In the tilt head of a glass lifter, an arm swings on a pin between two upright plates. This is the left plate; the right one carries the latch.

Measured from the pin's centre, x pointing away from the glass and y up:
- The head's flange, to which the plate is welded, lies at x = -59. It offers a straight seat from y = -38 to 38.
- The pin is 16 mm across and has a 4 mm thick head against the plate's outside.
- A 4 mm dowel, 14 mm long, at (0, 13.5) keeps that head from turning.
- A 20 mm square stop bar is welded to the inside, from x = -38 to -18 and y = 22 to 42.
- The pin pulls with up to 3.8 kN: along x with a flat pane of 350 kg, along y with an upright one of 300 kg, each 50 mm off centre.

The plate stands in the rain. 200 are needed a year.

Strength asks little here. Upright, 3.8 kN x 59 mm bend the foot by only 23 MPa. The shape follows from what the plate has to hold.

It is laser-cut from 10 mm S355, which welds readily to flange and stop. The dowel sits through the full 10 mm and leaves 4 mm standing out, just the depth of the pin's head. Its seat of 3.97 mm holds it by a press fit; that is too narrow and too fine for the laser in 10 mm steel, so it is drilled and reamed.

The foot uses the whole seat of 76 mm. From there the lower edge tapers to a nose 42 mm high, which ends 21 mm in front of the pin's centre and leaves 13 mm of steel beyond the hole. The upper edge rises to y = 50 over the stop bar, so there are 8 mm above the bar for its weld. The free corners are rounded to 12 mm, since hands work near them.

The pin's seat is cut small and reamed after welding, in one line with the opposite plate. S355 rusts in the rain, so the welded head is zinc-coated before the dowel goes in.

The part in OpenSCAD (millimetres):

```openscad
// Left cheek.

$fn = 96;

HUB_TOP_H = 117;
HUB_BUSH = [35, 39, 16, 47, 2];  // bore, outside, length, flange, wall
FLANGE_T = 10;
FLANGE_LOW_H = HUB_TOP_H + HUB_BUSH[4];
FLANGE_TOP_H = FLANGE_LOW_H + FLANGE_T;
PIVOT_H = 188;
ARM_BUSH = [16, 18, 17, 24, 1];
CHEEK_T = FLANGE_T;
CHEEK_BASE = 38;
CHEEK_NOSE = 21;
CHEEK_R = 12;
CHEEK_BACK = PIVOT_H - FLANGE_TOP_H;
LEFT_CHEEK_TOP = 50;
DOWEL_AT = 13.5;
DOWEL_SEAT_D = 3.97;
eps = 0.01;

module outline() {
    hull() {
        offset(r = CHEEK_R) offset(delta = -CHEEK_R)
            polygon([
                [-CHEEK_BACK, -CHEEK_BASE],
                [CHEEK_NOSE, -CHEEK_NOSE],
                [CHEEK_NOSE, CHEEK_NOSE],
                [-CHEEK_R, LEFT_CHEEK_TOP],
                [-CHEEK_BACK + 1.5 * CHEEK_R, LEFT_CHEEK_TOP],
                [-CHEEK_BACK, CHEEK_BASE]
            ]);
        // the two corners at the back stay sharp
        polygon([[-CHEEK_BACK, -CHEEK_BASE], [0, 0], [-CHEEK_BACK, CHEEK_BASE]]);
    }
}

module hole(d) {
    translate([0, 0, -eps])
        cylinder(d = d, h = CHEEK_T + 2 * eps);
}

difference() {
    linear_extrude(CHEEK_T) outline();
    hole(ARM_BUSH[0]);
    translate([0, DOWEL_AT, 0]) hole(DOWEL_SEAT_D);
}
```
